- Hull-side upright of a robot's left track unit; its partner stands 62 mm away.
- Datum: x forward of the rear axle, y above ground.
- Wheel bearings, 52 mm with snap rings: x 235, 470, 705 at y 56.
- Rear wheel's 56 mm boss at (0, 56) and 8 mm bushes at (97, 54), (97, 72) slide ±4 mm. A spanner reaches the tension bolt at (129, 63).
- M8 hull bolts, through 17 mm stand-offs to the hull's wall: (84, 92), (353, 116), (622, 92).
- M5, flush: (144, 54), (144, 76), (757, 137), (757, 157), (757, 185).
- Sprocket: radius 55.9 about (829, 183).
- Motor behind (650, 148), under a 200 × 58 mm cover with M4 screws at x 564, 650, 736, y 125 and 171; cable bush, 20 mm, at (500, 122).
- M4 for belt rail and guides: 11 mm below the upper run's tooth tips, 59, 73, 170, 340, 515, 635, 755 and 769 mm along.
- Belt teeth pass 41.5 mm from wheel axes.
- 180 N a bearing; outdoors; 60 yearly.

Nearly everything in the track unit is located by this plate, so the hole pattern matters more than strength: 180 N on a 52 × 4.76 mm seat is only 0.7 MPa. I laser-cut it from 4.76 mm 6061-T6 and then bore the three bearing seats to 51.99 mm, a light press. The snap rings bear on the plate's face.

The rear boss runs in a slot 56.3 mm wide, so the wheel's load goes straight into the plate while the belt is tensioned. Slots of 8.2 mm guide the bushes, and a 27 × 43 mm window lets the spanner in while the unit is off the robot. Once it is on, the hull's wall is 17 mm away, and the spanner goes in through the partner's window.

Round each road wheel the edge has a 37 mm radius, 4.5 mm inside the belt's teeth. A notch of 58 mm radius clears the sprocket by 2.1 mm. A 160 × 34 mm opening gives access to the motor, again only off the robot, with six M4 threads for its cover. The M5 heads are countersunk, to lie flush on the hull side.

The model, in build123d:

```python
"""Left inner plate."""

from math import acos, atan2, cos, degrees, dist, radians, sin
from build123d import *

BOTH = (-1, 1)
CUT = Mode.SUBTRACT
PLATE = 4.76
CLEAR = {2.5: 2.9, 3: 3.4, 4: 4.5, 5: 5.5, 6: 6.6, 8: 9}
BEARINGS = {"6804": (20, 32, 7), "6808": (40, 52, 7), "6808NR": (40, 52, 7), "6905": (25, 42, 9), "6005": (25, 47, 12), "6205": (25, 52, 15), "6008": (40, 68, 15),
            "71900": (10, 22, 6), "71903": (17, 30, 7)}
AXLE_Z, WHEEL_PITCH, SPROCKET_AT = 56, 235, (829, 183)
WHEELS = [(k * WHEEL_PITCH, AXLE_Z) for k in range(4)]
WHEEL_R = 41.5
SPROCKET_R = 55.9
BELT_TOOTH = 2.3
PLATE_LOBE, PLATE_FOOT, PLATE_NOTCH, WHEEL_SEAT = 37, 39, 58, BEARINGS["6808NR"][1] - 0.01
SPACERS = [(84, 92), (353, 116), (622, 92)]
COVER_AT = (650, 148)
COVER_SCREWS = [(COVER_AT[0] + 86 * i, COVER_AT[1] + 23 * j) for i in (-1, 0, 1) for j in BOTH]
HANDLE_AT = (416, 149)
HANDLE_SPAN = 110
GUIDES, GUIDE_SCREWS = (66, 762), [(-7, -11), (7, -11)]  # along the upper run from the rear wheel, and above it
RAIL_SCREWS = [(s, -11) for s in (170, 340, 515, 635)]
FORK_LOCKS = [(97, 54), (97, 72)]
FORK_TRAVEL = 4
FORK_BOSS = 56
FORK_PLAY = 0.3
TENSION_WINDOW = (110, 137, 49, 92)
STOP_SCREWS = [(144, 54), (144, 76)]
FORK_BUSH = (5.3, 8, 5)
MOTOR_CABLE_AT = (500, 122)
GEARBOX_SCREWS = [(-72, -2), (-72, 26), (-72, 46)]


def polar(r, angle, centre=(0, 0)):
    return centre[0] + r * cos(radians(angle)), centre[1] + r * sin(radians(angle))


def circle_of(d, count, start=0, centre=(0, 0)):
    return [polar(d / 2, start + 360 * k / count, centre) for k in range(count)]


def at_z(z, points):
    return [(x, y, z) for x, y in points]


def tangents(circles):
    """The outward normal of the straight that leads from each circle (x, y, r) to the next."""
    return [degrees(atan2(b[1] - a[1], b[0] - a[0]) - acos((a[2] - b[2]) / dist(a[:2], b[:2]))) for a, b in zip(circles, circles[1:] + circles[:1])]


def wrap(*circles):
    """A face of straights and arcs round circles (x, y, r), anticlockwise; a negative radius is hollow, 0 a corner."""
    normals, edges = tangents(circles), []
    for k, (x, y, r) in enumerate(circles):
        come, go, (u, v, s) = normals[k - 1], normals[k], circles[(k + 1) % len(circles)]
        turn = (go - come) % 360 if r > 0 else -((come - go) % 360)
        if r:
            edges.append(Edge.make_three_point_arc(*(polar(r, come + turn * f, (x, y)) for f in (0, 0.5, 1))))
        edges.append(Edge.make_line(polar(r, go, (x, y)), polar(s, go, (u, v))))
    return Face(Wire(edges))


def outline(*corners):
    """A face through corners (x, y) or (x, y, fillet radius), anticlockwise."""
    circles = []
    for k, corner in enumerate(corners):
        here, r = Vector(corner[:2]), corner[2] if len(corner) > 2 else 0
        back, on = ((Vector(c[:2]) - here).normalized() for c in (corners[k - 1], corners[(k + 1) % len(corners)]))
        centre = here + (back + on).normalized() * (r / sin(radians(back.get_angle(on)) / 2)) if r else here
        circles.append((centre.X, centre.Y, r if on.cross(back).Z > 0 else -r))
    return wrap(*circles)


def rect(x0, x1, y0, y1, r=0):
    return outline((x0, y0, r), (x1, y0, r), (x1, y1, r), (x0, y1, r))


def centred(centre, width, height, r=0):
    return rect(centre[0] - width / 2, centre[0] + width / 2, centre[1] - height / 2, centre[1] + height / 2, r)


def slot(a, b, width):
    return wrap((*a, width / 2), (*b, width / 2))


def pad(sketch, start, end, plane=Plane.XY, mode=Mode.ADD):
    """Extrudes a sketch between two offsets of a plane."""
    extrude(plane.offset(min(start, end)) * sketch, amount=abs(end - start), dir=plane.z_dir, mode=mode)


def pocket(sketch, start, end, plane=Plane.XY):
    pad(sketch, start, end, plane, CUT)


def revolved(profile):
    """The solid that a profile of (diameter, z) sweeps round Z."""
    points = [(d / 2, 0, z) for k, (d, z) in enumerate(profile) if (d, z) != profile[k - 1]]
    return Solid.revolve(Face(Wire.make_polygon(points)), 360, Axis.Z)


def facing(points, way):
    return [Plane(origin=p, z_dir=way).location for p in points]


def holes(points, way, *steps, mouth=0, point=False):
    """Stepped holes (diameter, down to depth) in the face that looks toward way; mouth is a chamfer, point the drill's cone."""
    profile, depth = [], 0
    for d, to in steps:
        profile, depth = profile + [(d, -depth), (d, -to)], to
    tool = revolved([(0, 0), (steps[0][0] + 2 * mouth, 0), (steps[0][0], -mouth), *profile[1:], (0, -depth - 0.3 * steps[-1][0] * point)])
    add([place * tool for place in facing(points, way)], mode=CUT)


def countersunk(points, way, m, depth):
    """Clearance holes for ISO 10642 heads."""
    holes(points, way, (CLEAR[m], depth), mouth=(2.24 * m - CLEAR[m]) / 2)


def belt_circles(offset):
    """Sprocket, rear wheel and front road wheel, grown to a line that lies offset outside the belt's land."""
    return ((*SPROCKET_AT, SPROCKET_R + offset), *((*WHEELS[k], WHEEL_R + BELT_TOOTH + offset) for k in (0, 3)))


UPPER_RUN = Pos(WHEELS[0]) * Rot(0, 0, tangents(belt_circles(0))[0] - 90) * Pos(0, WHEEL_R)


def on_upper_run(points, shift=0):
    return [tuple((UPPER_RUN * Pos(s + shift, h)).position)[:2] for s, h in points]


face = 1
outer = False

edge = []
for k, (x, y) in enumerate(WHEELS[:3]):
    arch = [(x + 35, 26, -8), (x + WHEEL_PITCH / 2, 41 - 420, -420), (x + WHEEL_PITCH - 35, 26, -8)]
    edge += [(x, y, PLATE_LOBE), *(arch if k == 1 else [(x + 38, PLATE_FOOT - 8, -8), (x + WHEEL_PITCH - 38, PLATE_FOOT - 8, -8)])]
horns = [(*polar(PLATE_NOTCH + 4.1, a, SPROCKET_AT), 4) for a in (-92, 143)]
way, top = (0, 0, face), face * PLATE
with BuildPart() as plate:
    pad(wrap(*edge, (*WHEELS[3], PLATE_LOBE), horns[0], (*SPROCKET_AT, -PLATE_NOTCH), horns[1]), 0, top)
    pocket(rect(*TENSION_WINDOW, 5), 0, top)
    pocket(centred(COVER_AT, 160, 34, 12), 0, top)
    for (x, y), width in [(WHEELS[0], FORK_BOSS + FORK_PLAY), *((p, CLEAR[5] if outer else FORK_BUSH[1] + 0.2) for p in FORK_LOCKS)]:
        pocket(slot((x - FORK_TRAVEL, y), (x + FORK_TRAVEL, y), width), 0, top)
    holes(at_z(top, WHEELS[1:]), way, (WHEEL_SEAT, PLATE))
    holes(at_z(top, SPACERS), way, (CLEAR[8], PLATE))
    holes(at_z(top, COVER_SCREWS + [p for s in GUIDES for p in on_upper_run(GUIDE_SCREWS, s)]), way, (4, PLATE))
    countersunk(at_z(top, STOP_SCREWS + [(SPROCKET_AT[0] + x, SPROCKET_AT[1] - y) for x, y in GEARBOX_SCREWS]), way, 5, PLATE)
    countersunk(at_z(top, on_upper_run(RAIL_SCREWS)), way, 4, PLATE)
    if outer:
        holes(at_z(top, circle_of(HANDLE_SPAN, 2, 0, HANDLE_AT)), way, (CLEAR[5], PLATE))
    else:
        holes(at_z(top, [MOTOR_CABLE_AT]), way, (20.4, PLATE))

result = plate.part
```
